A 0.75 kW induction motor is built into a conveyor drum, and this core carries its winding.

- Casing: 107 mm bore. The seat is 75 mm long and ends at a shoulder of 96 mm bore. The core must stay put without screws.
- Rotor: 66 mm across and 75 mm long, with 0.25 mm of air all round.
- Winding: three phases, four poles, 504 turns a phase of 0.6 mm wire, put in from the bore. Insulation and lacing take about half of the slot room.
- Flux: an estimated 1.9 mWb a pole at 60 Hz.
- Torque on the core: 11.1 N m peak, in either direction.
- The motor runs all day in hot gear oil, with its winding estimated above 140 °C.
- Yearly need: 600.

Iron that carries 60 Hz flux must be laminated, so sheets of M400-50A are stamped, interlocked to a 75 mm stack and ground. The outside is 107.09 mm for a press fit in the casing, and the bore is 66.5 mm.

Twenty-four slots give two per pole and phase. Each holds 504 x 6 / 24 = 126 wires, or 36 mm² of copper in about 73 mm² of slot.

The slots widen outward, so the teeth between them keep a width of about 4 mm. A tooth's peak flux is 1.9 x π/2 / 6 = 0.5 mWb, which makes 1.7 T over 4 x 75 mm. Behind the slots 8 mm of iron carries half a pole's flux, 0.95 mWb, at 1.6 T.

Slot mouths are 2.2 mm wide, enough to feed in 0.6 mm wire, while the tooth tips beside them hold an insulating strip, slid in after the wires, that closes the slot. Without it the wires could slip out again onto the rotor. Slot corners are rounded by 1.2 mm.

The model, in build123d:

```python
"""Stator core."""

from math import pi, tan
from build123d import *

TIGHT_LARGE = 0.09
STATOR_D = 107
STACK_L = 75
ROTOR_D = 66
AIR_GAP = 0.25
SLOTS, STATOR_TOOTH, SLOT_R, SLOT_MOUTH = 24, 4, (34.1, 45.5), 2.2


def stator_slots():
    """Slots between parallel teeth."""
    side = [(r, r * tan(pi / SLOTS) - STATOR_TOOTH / 2) for r in SLOT_R]
    with BuildSketch() as slots:
        with PolarLocations(0, SLOTS):
            Polygon(*[(x, -y) for x, y in side], *side[::-1], align=None)
        fillet(slots.vertices(), 1.2)
    return slots.sketch


stock = 0

with BuildPart() as core:
    with BuildSketch():
        Circle((STATOR_D + TIGHT_LARGE) / 2 + stock)
        Circle(ROTOR_D / 2 + AIR_GAP - stock, mode=Mode.SUBTRACT)
        add(stator_slots(), mode=Mode.SUBTRACT)
        with PolarLocations(SLOT_R[0], SLOTS):
            Rectangle(4, SLOT_MOUTH, mode=Mode.SUBTRACT)
    extrude(amount=STACK_L)

result = core.part
```
